- A hanging robot's frame swivels on this pin under each of its two bogies. The pin stays fixed in the bogie's base.
- Stack, downward from the pin's seat: base 8 mm with a 20 mm bore, shim 2, ball bearing 20 x 42 x 12, spacer 16, a second such bearing, then a 4 mm washer with a 10.5 mm hole and an M10 locknut 11.4 high. The nut must clamp all inner rings.
- The seat is a recess 31 mm across. The rail passes 6 mm above it.
- Worst load: 111 N m of bending at the upper bearing, when someone pushes the lowered head. Otherwise about 110 N of weight.
- Swivels 15.5° each way in corners; dry room.
- 240 a year.

Bending decides the material. A 20 mm pin has a section modulus of 785 mm³, so 111 N m makes 141 MPa. C45 carries that with a good margin. The pin is turned from bar and blackened.

The head is 30 mm wide, to spread the load on the base, and 5 mm high, which leaves 1 mm under the rail. Below it the shank is 0.04 mm oversize for 7 mm, a press fit in the base. The rest is 20 mm for the bearings.

The shank ends 49 mm below the head, 1 mm short of the 50 mm stack. So the washer meets the bearing's ring before it meets the pin, and the nut really clamps the stack.

Then come a 7.7 mm relief and an M10 thread, down to 68 mm. Both lie at the lower end of the stack, where hardly any bending is left, and carry little but the nut's pull.

The model, in build123d:

```python
"""Pivot pin. 100 N sideways on the lowered head is 111 N m on each pivot: 141 MPa in the pin, and 4 kN on a bearing that bears 5 at rest."""

import math
from build123d import *

LEAD_IN = 0.5
BASE_T = 10
BASE_TOP = -84
BASE_UNDER = BASE_TOP - BASE_T
PIVOT_D = 20
PIVOT_HEAD = (30, 5)
PIVOT_SUNK = 2
PIVOT_SHIM = 2
PIVOT_SPACER = 16
BEARINGS = {"6004": (20, 42, 12, 27, None), "6802": (15, 24, 5, 17.9, None), "F6802": (15, 24, 5, 17.9, (26, 1)), "F6901": (12, 24, 6, 16.2, (26.5, 1.5)), "F695": (5, 13, 4, 7.6, (15, 1))}


def chamfered(points):
    """The corners of a closed outline; a third number chamfers that corner."""
    out = []
    for before, here, after in zip(points[-1:] + points[:-1], points, points[1:] + points[:1]):
        if len(here) == 2:
            out.append(here)
            continue
        for other in (before, after):
            step = here[2] / math.dist(here[:2], other[:2])
            out.append((here[0] + (other[0] - here[0]) * step, here[1] + (other[1] - here[1]) * step))
    return out


def radii(profile):
    return chamfered([(d / 2, *rest) for d, *rest in profile])


def half_section(profile):
    """The sketch of a turned piece from its diameters and heights."""
    with BuildSketch(Plane.XZ) as sketch:
        Polygon(*anticlockwise(radii(profile)), align=None)
    return sketch.sketch


def anticlockwise(points):
    area = sum(a[0] * b[1] - a[1] * b[0] for a, b in zip(points, points[1:] + points[:1]))
    return points if area > 0 else points[::-1]


PIVOT_TOP = BASE_UNDER - PIVOT_SHIM
PIVOT_UNDER = PIVOT_TOP - PIVOT_SPACER - 2 * BEARINGS["6004"][2]
PIVOT_STACK = BASE_TOP - PIVOT_SUNK - PIVOT_UNDER
PIVOT_PIN = [(0, -PIVOT_STACK - 18), (10, -PIVOT_STACK - 18, 1), (10, -PIVOT_STACK - 2), (7.7, -PIVOT_STACK - 2), (7.7, 1 - PIVOT_STACK), (PIVOT_D, 1 - PIVOT_STACK, LEAD_IN),
             (PIVOT_D, PIVOT_SUNK - BASE_T), (PIVOT_D + 0.04, PIVOT_SUNK - BASE_T + 1), (PIVOT_D + 0.04, 0), (PIVOT_HEAD[0], 0), (*PIVOT_HEAD, LEAD_IN), (0, PIVOT_HEAD[1])]

with BuildPart() as pin:
    revolve(half_section(PIVOT_PIN), Axis.Z)

result = pin.part
```
